Four lines of 10, 8, 6 and 3 mm pass up through the middle of a robot's column joint, inside a hollow steel shaft that spins at up to 4800 rpm. They must never touch it. Datum: the top of the turret floor, z up, on the joint's axis. The floor has a 34.2 mm hole and three M3 threads on a 46 mm circle. The spinning bore is 36 mm and runs from z = -12 to -91.5. Below it a fixed plate with a 40 mm hole lies between z = -97 and -105, and the lines should be guarded past that too. Screw heads on the floor leave a free circle of 63 mm. The turret turns 170° each way, and the lines twist and rub as it does. Greased, dry space, up to 40 °C. 200 a year.

The guard has to fit between a 36 mm spinning bore and a harness that needs all the room it can get. A tube of 34 mm outside and 30 mm inside leaves 1 mm to the shaft all round and keeps a 2 mm wall.

Acetal slides well against cable sleeves without lubrication and turns cleanly from bar. The tube hangs 109 mm below the floor, so it ends 4 mm beyond the fixed plate and covers the whole spinning length. A flange 54 mm across and 3 mm thick rests on the floor, inside the free circle, and takes three M3 screws. The mouths of the bore are chamfered by 0.4 mm, because the lines rub there when the turret turns.

The model, in build123d:

```python
"""J1 cable tube."""

import math
from collections import namedtuple
from build123d import *

PX = (1, 0, 0)
PY = (0, 1, 0)
PZ = (0, 0, 1)
CLEARANCE = {3: 3.4, 4: 4.5, 5: 5.5, 6: 6.6, 8: 9, 10: 11}
LEAD = 0.5  # lead-in on bores and spigots
J1_TUBE = (34, 30, 54, 46, 3)
J1_TUBE_LOW = 131
PLATE_TOP = 240


def level(z):
    return Plane.XY.offset(z)


def frame(origin, axis, x_dir=None):
    return Plane(origin, x_dir or (PY if abs(axis[0]) > 0.9 else PX), axis).location


def half_section(profile):
    """The sketch of a profile of (diameter, z)."""
    return Face(Wire.make_polygon([(d / 2, 0, z) for d, z in profile]))


def turned(profile, at=Location()):
    return Solid.revolve(half_section(profile), 360, Axis.Z).moved(at)


def stepped(start, outside, inside, lead=LEAD):
    """The profile of a turned piece from its steps (diameter, z where it ends), with a lead-in on every outer corner."""
    run = lambda steps: [p for (d, z), low in zip(steps, [start] + [z for _, z in steps]) for p in ((d, low), (d, z))]
    sharp, profile = run(outside) + run(inside)[::-1], []
    for a, (d, z), b in zip(sharp[-1:] + sharp, sharp, sharp[1:] + sharp[:1]):
        outer = (d - a[0]) * (b[1] - z) - (z - a[1]) * (b[0] - d) > 0
        toward = lambda p: (d + math.copysign(2 * lead, p[0] - d) * (p[0] != d), z + math.copysign(lead, p[1] - z) * (p[1] != z))
        profile += [toward(a), toward(b)] if outer else [(d, z)]
    return profile


def ring(pcd, count, start=0.0, centre=(0, 0)):
    return [(centre[0] + pcd / 2 * math.cos(a), centre[1] + pcd / 2 * math.sin(a)) for a in (math.radians(start + 360 * k / count) for k in range(count))]


def on(plane, points):
    return [plane.from_local_coords(p) for p in points]


Holes = namedtuple("Holes", "kind points out steps pitch cone", defaults=(0, 0))
TIP = math.tan(math.radians(20))  # point of a 140 degree drill


def drilled(points, out, d, thick, sink=None, cone=0):
    return Holes("drilled", points, out, [sink, (d, thick)] if sink else [(d, thick)], 0, cone)


def cutters(*tables):
    """The solids that these holes take away."""
    solids = []
    for holes in (h for table in tables for h in (table.values() if isinstance(table, dict) else [table])):
        first = holes.steps[0][0]
        mouth = first + 2 * holes.cone if holes.kind == "bored" else holes.cone
        profile, top = ([(0, 0.1), (mouth + 0.2, 0.1)], (mouth - first) / 2) if mouth else ([(0, 0.1)], -0.1)
        for d, deep in holes.steps:
            profile, top = profile + [(d, -top), (d, -deep)], deep
        profile.append((0, -deep - (d / 2 * TIP if holes.kind in ("tapped", "reamed") else 0)))
        solids += [turned(profile, frame(p, holes.out)) for p in holes.points]
    return solids


def drill(part, *tables):
    """Cuts holes set by set, as the steps of some lie in others."""
    for holes in (h for table in tables for h in table.values()):
        part = part.cut(*cutters(holes))
    return part


def clear(points, z, m, thick, out=PZ, sink=None):
    """Clearance holes for screws of size m, from the face at z."""
    return drilled(on(level(z), points), out, CLEARANCE[m], thick, sink)


def cable_tube(sizes, length):
    outside, bore, flange, _, thick = sizes
    return stepped(-length, [(outside, 0), (flange, thick)], [(bore, thick)], 0.4)


J1_LINER = cable_tube(J1_TUBE, PLATE_TOP - J1_TUBE_LOW)
J1_LINER_HOLES = {"flange": clear(ring(J1_TUBE[3], 3, 30), J1_TUBE[4], 3, J1_TUBE[4])}
profile = J1_LINER
holes = J1_LINER_HOLES

with BuildPart() as piece:
    revolve(half_section(profile), Axis.Z)

result = drill(piece.part, holes)
```
